- Oil manifold that is also the end wall of a subsea power pack's tank. Two a year.
- Datum: centre of the tank-side face; x across, y up.
- Tank flange 250 × 230: O-ring 210 × 4 on a seat sunk 0.3; eight M8 screws at (±112, ±70) and (±80, ±102).
- In the tank: valve stack ISO 4401-02, flow divider for cavity C10-4, two M12 pressure sensors, the pump's G3/8 hose, and three M10 stays for motor and pump at radius 84 (15°, 165°, 270°).
- Outside: four G3/8 cylinder hoses, two from each side; one M20 and two M12 electrical sockets; M14 plugs to vent at the top and drain at the bottom.
- Shelf: 115 below the datum, two M8 at x ±50, 40 behind the face.
- 190 bar, 6.3 l/min, up to 9.2 returning. Seawater outside.

Seawater on the outer faces rules out bare aluminium, so the block is stainless 316: sawn from flat bar, ground where it seals, then milled and drilled.

It matches the flange at 250 × 230. Depth follows the divider: its cavity is 65 deep and the drill point reaches 70, so 80 leaves 10 mm of wall.

The passages are straight drillings from the four edges and the tank face. Tank return lies at 24 and pressure at 26; one cylinder line at 48 passes under the other at 34.1. The divider's levels are 18.3, 34.1 and 50. In the edges four mouths are hose ports; the rest take M12 plugs. Those from the edges are 10 mm, which gives 1.3 m/s at 6.3 l/min, and some narrow to 6 close to the valves, where space is short.

The ring groove is 2.8 deep. With the flange's 0.3 that is 3.1 for a 4 mm cord, a squeeze of 22%. The divider's sealing bores are cut last, so no later drilling scores them.

The model, in build123d:

```python
"""Valve block."""

from math import cos, radians, sin, tan
from build123d import *

PITCH = {3: 0.5, 4: 0.7, 5: 0.8, 6: 1, 8: 1.25, 10: 1.5, 12: 1.75}
CLEAR = {3: 3.4, 4: 4.5, 5: 5.5, 6: 6.6, 8: 9, 10: 11, 12: 13.5}
G38_D = 16.66
G38_PITCH = 1.337
PORT_TAP = 14.5
PACK_W = 250
PACK_H = 230
BLOCK_T = 80
TANK_RING, TANK_CORD, TANK_GROOVE_W, TANK_GROOVE_H = 210, 4, 5.4, 2.8
TANK_BOLTS = [(x * a, y * b) for a, b in ((112, 70), (80, 102)) for x in (-1, 1) for y in (-1, 1)]
PACK_FEET, PACK_TAP = (-50, 50), 18
VALVE_AT = (0, -10)
STACK_TAP = 12
FACE_PORT_D, FACE_PORTS = 4.5, {"P": (0, 9), "T": (0, -9), "A": (7.7, 0), "B": (-7.7, 0)}  # mounting face ISO 4401-02, size 4: P, A, T and B run clockwise on the block
FACE_BOLTS = [(12, 11.25), (-12, 12), (-12, -12), (12, -11.25)]
CAVITY_THREAD = 22.23
CAVITY_TAP = 14
CAVITY_SEAT_D = 23.9
CAVITY_SEAT_ANGLE = 15
CAVITY_STEPS, CAVITY_LEAD, CAVITY_LEAD_ANGLE = [(20.5, 22.2), (19.05, 38.1), (17.47, 54), (15.87, 63.5)], 0.5, 30
CAVITY_PORTS, CAVITY_FOOT = (18.3, 34.1, 50), (15.3, 65)
DIVIDER_AT, INLET_AT, RETURN_X = (FACE_PORTS["B"][0], -50), (-66, 52), 70
LEVELS = {"P": 26, "T": 24, "A": 48, "B": CAVITY_PORTS[1]}  # depths of the galleries
GALLERY_D, THROAT_D, THROAT_L, THROAT_PAST, TAPPING_D, PLUG_D, PLUG_L = 10, 6, 18, 2, 8, 12, 10
SENSOR_AT = [(42, DIVIDER_AT[1]), (48, 66)]
PACK_SOCKETS = {"pack motor": (48, -74), "pack valves": (-82, -33), "pack sensors": (-48, -33)}
FILL_AT, FILL_D = [(-28, 88), (-28, -88)], 14  # to vent at the top, to fill and drain at the bottom
STAY_R = 84
STAY_ANGLES = (15, 165, 270)
STAY_TAP = 15
SIGNAL_D, FIBRE_D, POWER_D, SOCKET_TAP = 12, 16, 20, 15  # bulkhead threads, pitch 1.5
CONNECTORS = {  # thread, length of the plug and angle between its two keys: no plug fits another kind's socket
    "Signal": (SIGNAL_D, 58, 90), "Link": (SIGNAL_D, 58, 135), "Fibre": (FIBRE_D, 64, 90), "Power": (POWER_D, 70, 90), "Plus": (POWER_D, 70, 120), "Minus": (POWER_D, 70, 150),
}
KINDS = {
    **dict.fromkeys(("sensors", "valves", "lamp 1", "lamp 2", "camera 1", "camera 2", "switch", "pack valves", "pack sensors"), "Signal"),
    "link": "Link", "motor link": "Link", "ship": "Fibre", "motor": "Power", "pack motor": "Power", "plus": "Plus", "minus": "Minus",
}


def polar(centre, radius, angle):
    return centre[0] + radius * cos(radians(angle)), centre[1] + radius * sin(radians(angle))


STAYS = [polar((0, 0), STAY_R, angle) for angle in STAY_ANGLES]
UP = (Align.CENTER, Align.CENTER, Align.MIN)
DOWN = (Align.CENTER, Align.CENTER, Align.MAX)


def drill(d, depth):
    """A blind hole with its point, down from the current places."""
    Cylinder(d / 2, depth, align=DOWN, mode=Mode.SUBTRACT)
    with Locations((0, 0, -depth)):
        Cone(0, d / 2, 0.3 * d, align=DOWN, mode=Mode.SUBTRACT)


def tap(d, depth):
    """A blind tapped hole, drilled three pitches deeper than its thread."""
    Cylinder(d / 2, depth, align=DOWN, mode=Mode.SUBTRACT)
    drill(round(d - PITCH[d], 1), depth + 3 * PITCH[d])


RIGHT, LEFT, TOP, BOTTOM = (1, 0, 0), (-1, 0, 0), (0, 1, 0), (0, -1, 0)
DROPS = {name: (VALVE_AT[0] + x, VALVE_AT[1] + y) for name, (x, y) in FACE_PORTS.items()}
STACK_BOLTS = [(VALVE_AT[0] + x, VALVE_AT[1] + y) for x, y in FACE_BOLTS]


def gallery(way, goal, level, narrow_from=None):
    """Drilled from the side that faces this way to the goal: its mouth, the way, its depth at full size, and its whole depth. It is narrower near a valve."""
    reach, wide = (round((abs(way[0]) * PACK_W + abs(way[1]) * PACK_H) / 2 - way[0] * x - way[1] * y, 1) for x, y in (goal, narrow_from or goal))
    mouth_at = (round(goal[0] + way[0] * reach, 1), round(goal[1] + way[1] * reach, 1), -level)
    return (mouth_at, way, round(wide - THROAT_L), round(reach + THROAT_PAST)) if narrow_from else (mouth_at, way, reach, reach)


GALLERIES = [
    gallery(RIGHT, DIVIDER_AT, CAVITY_PORTS[0], DIVIDER_AT),  # B, near cylinder
    gallery(RIGHT, VALVE_AT, LEVELS["A"]),  # A, near cylinder
    gallery(LEFT, DIVIDER_AT, CAVITY_PORTS[2], DIVIDER_AT),  # B, far cylinder
    gallery(LEFT, VALVE_AT, LEVELS["A"]),  # A, far cylinder
    gallery(LEFT, (DROPS["P"][0], INLET_AT[1]), LEVELS["P"]),  # from the inlet
    gallery(TOP, DROPS["P"], LEVELS["P"], DROPS["P"]),
    gallery(RIGHT, DROPS["T"], LEVELS["T"], DROPS["T"]),
    gallery(BOTTOM, DROPS["B"], LEVELS["B"], DIVIDER_AT),  # from the valves to the divider
    gallery(TOP, (SENSOR_AT[1][0], VALVE_AT[1]), LEVELS["A"]),  # to the A sensor
]
PORT_MOUTHS = [(at, way) for at, way, *_ in GALLERIES[:4]]
TAPPINGS = [
    *[(at, FACE_PORT_D, LEVELS[name]) for name, at in DROPS.items()], (INLET_AT, TAPPING_D, LEVELS["P"]), ((RETURN_X, DROPS["T"][1]), TAPPING_D, LEVELS["T"]),
    (SENSOR_AT[0], TAPPING_D, CAVITY_PORTS[0]), (SENSOR_AT[1], TAPPING_D, LEVELS["A"]),
]
CAVITY_SEAT_L = (CAVITY_SEAT_D - CAVITY_THREAD) / 2 / tan(radians(CAVITY_SEAT_ANGLE))
CAVITY_LANDS = [(d, top) for (_, top), (d, _) in zip(CAVITY_STEPS, CAVITY_STEPS[1:])]  # each sealing bore, and the depth where it begins


def socket_holes(sockets):
    return [(at, CONNECTORS[KINDS[name]][0]) for name, at in sockets.items()]


BLOCK_THROUGHS = [*socket_holes(PACK_SOCKETS), *[(at, FILL_D) for at in FILL_AT]]
SENSOR_D = 12
SENSOR_TAP = 10.5


def threaded_mouth(d, pitch, depth):
    """The tapped mouth of a longer, narrower hole."""
    Cylinder(d / 2, depth, align=DOWN, mode=Mode.SUBTRACT)
    drill(round(d - pitch, 1), depth + 2 * pitch)


with BuildPart() as block:
    Box(PACK_W, PACK_H, BLOCK_T, align=DOWN)
    with BuildSketch():
        Circle((TANK_RING + TANK_CORD + TANK_GROOVE_W) / 2)
        Circle((TANK_RING + TANK_CORD - TANK_GROOVE_W) / 2, mode=Mode.SUBTRACT)
    extrude(amount=-TANK_GROOVE_H, mode=Mode.SUBTRACT)
    with Locations(DIVIDER_AT):
        drill(*CAVITY_FOOT)
        for d, depth in [(CAVITY_THREAD, CAVITY_TAP), *CAVITY_STEPS]:
            Cylinder(d / 2, depth, align=DOWN, mode=Mode.SUBTRACT)
        Cone(CAVITY_THREAD / 2, CAVITY_SEAT_D / 2, CAVITY_SEAT_L, align=DOWN, mode=Mode.SUBTRACT)
        for d, top in CAVITY_LANDS:  # lead-ins for the cartridge's rings
            with Locations((0, 0, -top)):
                Cone(d / 2, d / 2 + CAVITY_LEAD, CAVITY_LEAD / tan(radians(CAVITY_LEAD_ANGLE)), align=DOWN, mode=Mode.SUBTRACT)
    for at, way, wide, depth in GALLERIES:
        with Locations(Location(Plane(at, z_dir=way))):
            drill(GALLERY_D, wide)
            if depth > wide:
                drill(THROAT_D, depth)
            threaded_mouth(*((G38_D, G38_PITCH, PORT_TAP) if (at, way) in PORT_MOUTHS else (PLUG_D, 1.5, PLUG_L + 2)))
    for at, d, depth in TAPPINGS:
        with Locations(at):
            drill(d, depth)
    with Locations(*STACK_BOLTS):
        tap(5, STACK_TAP)
    with Locations(INLET_AT):
        threaded_mouth(G38_D, G38_PITCH, PORT_TAP)
    with Locations(*SENSOR_AT):
        threaded_mouth(SENSOR_D, 1.5, SENSOR_TAP)
    with Locations(*TANK_BOLTS):
        Hole(CLEAR[8] / 2)
    with Locations(*STAYS):
        tap(10, STAY_TAP)
    with Locations(*[Location((x, -PACK_H / 2, -BLOCK_T / 2), (90, 0, 0)) for x in PACK_FEET]):
        tap(8, PACK_TAP)
    for at, d in BLOCK_THROUGHS:
        with Locations((*at, -BLOCK_T)):
            Hole((d - 1.5) / 2)
            Cylinder(d / 2, SOCKET_TAP, align=UP, mode=Mode.SUBTRACT)

result = block.part
```
